- Carries the button station at the front end of a field robot, and shields the chassis' end wall from rain.
- Datum: vehicle's middle, z from the ground; front is -y.
- Chassis end wall: outer face at y = -445. Four fan screws stand 2.2 mm proud of it, at x = ±36, z = 247 and 319.
- Chassis lid: top at z = 341, with M6 screws at x = ±60 and ±160, y = -429, shared with this part.
- Button enclosure, 130 x 85, centred at x = 0, z = 290. Two M4 screws from inside it, at (-42, 266) and (42, 314); no access behind.
- A slap of 200 N on the stop button at x = 26.
- Side walls at x = ±197 limit the width.
- Gritty gloves, brushes and wash water, every day.
- 30 a year.

One fold solves this: a 48 mm flange under the lid screws, and an apron 107 mm high down the front. I cut it from 2 mm stainless 304 and leave it bare and passivated, because gritty gloves would soon wear through a coating round the buttons.

A 200 N slap acts 52 mm below the flange. Spread over the 354 mm width, that is 10.4 N m on 236 mm³, or 44 MPa at the fold, so 2 mm is enough.

The apron's back stands 6 mm off the end wall. That clears the fan screws' heads by 3.8 mm and leaves room for two M4 clinch nuts, which hold the enclosure without a hand behind. The lower edge is at z = 236, 11.5 mm below the enclosure. The lid screws get 7 mm holes, and 20 mm stay free to each side wall.

The part in CadQuery (millimetres):

```python
"""End cover."""

import cadquery as cq

BOTH = (-1, 1)
CLINCH = {4: (5.4, 7.9, 2), 6: (8.7, 11, 4)}  # self-clinching nuts: hole, body, height
TUB_TOP = 337
GASKET_T = 2
LID_T = 2
LID_Z = TUB_TOP + GASKET_T + LID_T
COVER_SCREW_XS = (-160, -60, 60, 160)
COVER_SCREW_Y = 429
COVER_X, COVER_Y, COVER_IN, COVER_LOW, COVER_T = 177, 453, 405, 236, 2
COVER_R = 4  # inside radius of the fold
BUTTONS_Z = 290
BUTTONS_FIXING = [(x * 42, x * 24) for x in BOTH]

top = LID_Z + COVER_T
bend = COVER_R + COVER_T

cover = (
    cq.Workplane("YZ")
    .moveTo(-COVER_IN, top)
    .lineTo(-COVER_Y + bend, top)
    .tangentArcPoint((-COVER_Y, top - bend), relative=False)
    .lineTo(-COVER_Y, COVER_LOW)
    .lineTo(-COVER_Y + COVER_T, COVER_LOW)
    .lineTo(-COVER_Y + COVER_T, top - bend)
    .tangentArcPoint((-COVER_Y + bend, LID_Z), relative=False)
    .lineTo(-COVER_IN, LID_Z)
    .close()
    .extrude(COVER_X, both=True)
)

screw_holes = (
    cq.Workplane("XY", origin=(0, 0, LID_Z))
    .pushPoints([(x, -COVER_SCREW_Y) for x in COVER_SCREW_XS])
    .circle(3.5)
    .extrude(COVER_T)
)
button_holes = (
    cq.Workplane("XZ", origin=(0, -COVER_Y, BUTTONS_Z))
    .pushPoints(BUTTONS_FIXING)
    .circle(CLINCH[4][0] / 2)
    .extrude(-COVER_T)
)

result = cover.cut(screw_holes).cut(button_holes)
```
